- Carries the toothed sector of a pressure gauge's movement and lets it swing through 27 degrees.
- Bearings: 2 mm holes in two plates, each 1.2 mm thick, with 9 mm between them.
- Sector: 1 mm thick, 4 mm bore. Its rear face lies 2.5 mm in front of the rear plate. It must sit square and never slip.
- Load: a link pulls on the sector with up to 2 N (estimate), at most 8.7 mm from the axis. A stop on the sector, 16.25 mm out on the far side, takes the torque and adds 2 × 8.7 / 16.25 = 1.1 N, so the bearings carry about 3 N. Friction shows up as reading error.
- Room behind the sector: the link's eye comes within 2.7 mm of the axis.
- Room in front of it: a bolt head comes within 3.45 mm of the axis.
- No oil; -40 to +60 °C.
- 40,000 a year.

Two free-running pivots and a firm, square seat for the sector must share one axis. The arbor is therefore turned from stainless 304 bar and its pivots are ground.

- **Pivots:** 1.96 mm in 2 mm holes, 1.5 mm long, so at least 1.1 mm stays in each plate.
- **Shoulders:** 8.6 mm apart between plates 9 mm apart. The 0.4 mm of end play keeps the arbor from binding.
- **Seat:** 4.02 mm for a 4 mm bore, a light press fit. A collar 5.5 mm across and 1.2 mm thick in front holds the sector square and clears the bolt head by 0.7 mm.
- **Locking:** the seat's rear edge is staked out to 4.6 mm over the sector, which holds it against the collar without a screw.
- **Rear neck:** 2.8 mm, thinner than the seat, so the sector slides on from behind and the staking tool reaches the edge. It also leaves 1.3 mm to the link's eye.

CAD program (OpenSCAD, mm):

```openscad
// Sector arbor.

$fn = 96;

SOCKET_Z = 33.3;
PLATE_T = 1.2;
PLATE_GAP = 9;
PIVOT_D = 2;
PIVOT_L = 1.5;
SEAT_D = 3;
PLAY = 0.04;
END_PLAY = 0.2;
TIGHT = 0.02;
STAKE_H = 0.4;
SECTOR_T = 1;
SECTOR_Z = 29.8;
SECTOR_BORE = 4;
ARBOR_COLLAR_D = 5.5;
ARBOR_COLLAR_T = 1.2;
ARBOR_STAKE_D = 4.6;
ARBOR_NECK_D = 2.8;
CARRIER_Z = SOCKET_Z;
BRIDGE_Z = CARRIER_Z - PLATE_GAP - PLATE_T;

// [diameter, length], from the front pivot's end (Z = 0) to the rear; the 4.6 mm step is the seat's edge after staking
ARBOR_STEPS = [
    [PIVOT_D - PLAY, PIVOT_L],
    [SEAT_D, SECTOR_Z - ARBOR_COLLAR_T - BRIDGE_Z - PLATE_T - END_PLAY],
    [ARBOR_COLLAR_D, ARBOR_COLLAR_T],
    [SECTOR_BORE + TIGHT, SECTOR_T],
    [ARBOR_STAKE_D, STAKE_H],
    [ARBOR_NECK_D, CARRIER_Z - END_PLAY - SECTOR_Z - SECTOR_T - STAKE_H],
    [PIVOT_D - PLAY, PIVOT_L]
];

// Height at which step i begins
function step_z(steps, i) = i == 0 ? 0 : step_z(steps, i - 1) + steps[i - 1][1];

module stack(steps) {
    rotate_extrude()
        polygon([
            [0, 0],
            for (i = [0 : len(steps) - 1], end = [0, 1])
                [steps[i][0] / 2, step_z(steps, i + end)],
            [0, step_z(steps, len(steps))]
        ]);
}

stack(ARBOR_STEPS);
```
